This is the outer body of a 16 A industrial plug, gripped by hand outdoors from -25 °C and dropped on concrete. From the front face of its pin carrier, the outlet needs a shroud reaching 37 mm forwards, 43.5 mm outside and at least 37.9 inside, with a key 6 mm wide and 3 high at its rim beside the earth pin; opposite the key, the outlet's lid drops behind a lug 42 mm back and may pull on it with 80 N. The body closes round the carrier (33 mm across for 1.5 mm, then 36 to 3 mm back) and a soft inner moulding, which is 33 mm across to 18 mm, 14.6 from 45 to 49, 21 from 54 to 59, and a 17.5 mm cable sleeve from 62 mm on.

A rigid grade of TPU, tough in the cold, is shot over the carrier and inner moulding; their step and waist hold it without any fastener. One side core forms the shroud.

The shroud's bore is 38.1 mm at its root, 0.2 over the least allowed, and opens by 0.6° so that the core draws. Its wall goes from 2.7 to 2.3 mm, with a lead-in at the rim. A 48 mm flange stops the plug at the outlet's mouth.

Behind it the outside follows the inner moulding, about 4 to 5 mm thick, to a 23 mm waist and a knob that fills the hand. The lug ramps up at 28°, level with the flange. Its exposed root is about 13 mm long and 6 wide, so 80 N spread over its steep face, 11.4 mm high, bends it with 80 × 5.7 / (6 × 13² / 6) = 2.7 MPa. Four small holes remain from the pins that centre the inner moulding.

The part in CadQuery (millimetres):

```python
"""Plug body. Sizes and functions have z from the shroud's rim toward the cable; the last line moves the result, to have z from the carrier's face, toward which it shrinks."""

from math import radians, tan
import cadquery as cq

DRAFT = 0.6
CABLE_D = 9.6
SHROUD_D, SHROUD_BORE, SHROUD_L = 43.5, 38.1, 37  # the standard's least bore is 37.9
KEY_W, KEY_L = 6, 8
FLANGE_D, FLANGE_T = 48, 3
PLUG_GRIP = [(21.3, 40.3, 1), (21.2, 55.5, 4), (10.8, 84, 7), (14.8, 90.5, 1), (14, 100.5, 4), (9, 103)]
LUG_W, LUG_FOOT, LUG_TOP, LUG_Z, LUG_RAMP = 6, 10, 24, 79, 28
PLUG_HOLE_D, PLUG_HOLE_X, PLUG_HOLE_Z = 2, 8, 76
CARRIER_D = 36
CARRIER_T = 3
CARRIER_FACE, CARRIER_STEP = 33, SHROUD_L + 1.5  # the body's lip closes over the step
CARRIER_BACK = SHROUD_L + CARRIER_T
TAIL_D, TAIL_END, PLUG_L = 17.5, 120.5, 124
INNER_FORM = [(16.5, CARRIER_BACK), (16.5, 55), (7.3, 82), (7.3, 86), (10.5, 91), (10.5, 96), (TAIL_D / 2, 99)]


def turned(*outline):
    """A solid of revolution about z, closed on the axis at both ends of the outline."""
    start = (0, outline[0][1])
    section = cq.Sketch().polygon([start, *[corner[:2] for corner in outline], (0, outline[-1][1]), start])
    for r, z, radius in (corner for corner in outline if len(corner) == 3):
        section = section.reset().vertices(cq.selectors.NearestToPointSelector((r, z, 0))).fillet(radius)
    return cq.Workplane("XZ").placeSketch(section.reset()).revolve(360, (0, 0, 0), (0, 1, 0))


def carrier_disc():
    return turned((CARRIER_FACE / 2, SHROUD_L), (CARRIER_FACE / 2, CARRIER_STEP), (CARRIER_D / 2, CARRIER_STEP), (CARRIER_D / 2, CARRIER_BACK, 0.8))


def inner_form():
    return turned(*INNER_FORM, (TAIL_D / 2, TAIL_END, 2), (CABLE_D / 2 + 0.5, PLUG_L))


def shroud_room():
    mouth = SHROUD_BORE / 2 + SHROUD_L * tan(radians(DRAFT))
    return turned((mouth + 0.7, 0), (mouth, 1.5), (SHROUD_BORE / 2, SHROUD_L, 0.5))


def plug_form():
    """The outside of the plug body."""
    form = turned((SHROUD_D / 2, 0, 0.5), (SHROUD_D / 2, SHROUD_L, 0.4), (FLANGE_D / 2, SHROUD_L + 0.1, 0.5),
                  (FLANGE_D / 2, SHROUD_L + FLANGE_T, 1), *PLUG_GRIP)
    # key, beside the earth pin
    key = (
        cq.Workplane("XY")
        .center(0, 1 - SHROUD_D / 2)
        .slot2D(KEY_W + 2, KEY_W, 90)
        .extrude(KEY_L)
        .faces("|Z")
        .edges()
        .fillet(0.8)
    )
    # lug that the outlet's lid drops behind
    ramp = (LUG_TOP - LUG_FOOT) / tan(radians(LUG_RAMP))
    lug = (
        cq.Workplane("XZ", origin=(0, LUG_FOOT, LUG_Z + 0.5 - (ramp + 1) / 2))
        .rect(LUG_W + 1, ramp + 1)
        .copyWorkplane(cq.Workplane("XZ", origin=(0, LUG_TOP, LUG_Z - 0.6 / 2)))
        .rect(LUG_W, 0.6)
        .loft()
    )
    # holes left by the pins that centre the inner moulding
    holes = (
        cq.Workplane("XZ")
        .pushPoints([(PLUG_HOLE_X, PLUG_HOLE_Z), (-PLUG_HOLE_X, PLUG_HOLE_Z)])
        .circle(PLUG_HOLE_D / 2)
        .extrude(FLANGE_D / 2, both=True, taper=-1.5)
    )
    return form.union(key).union(lug).cut(holes)


body = plug_form().cut(shroud_room()).cut(carrier_disc()).cut(inner_form())

result = body.translate((0, 0, -SHROUD_L))
```
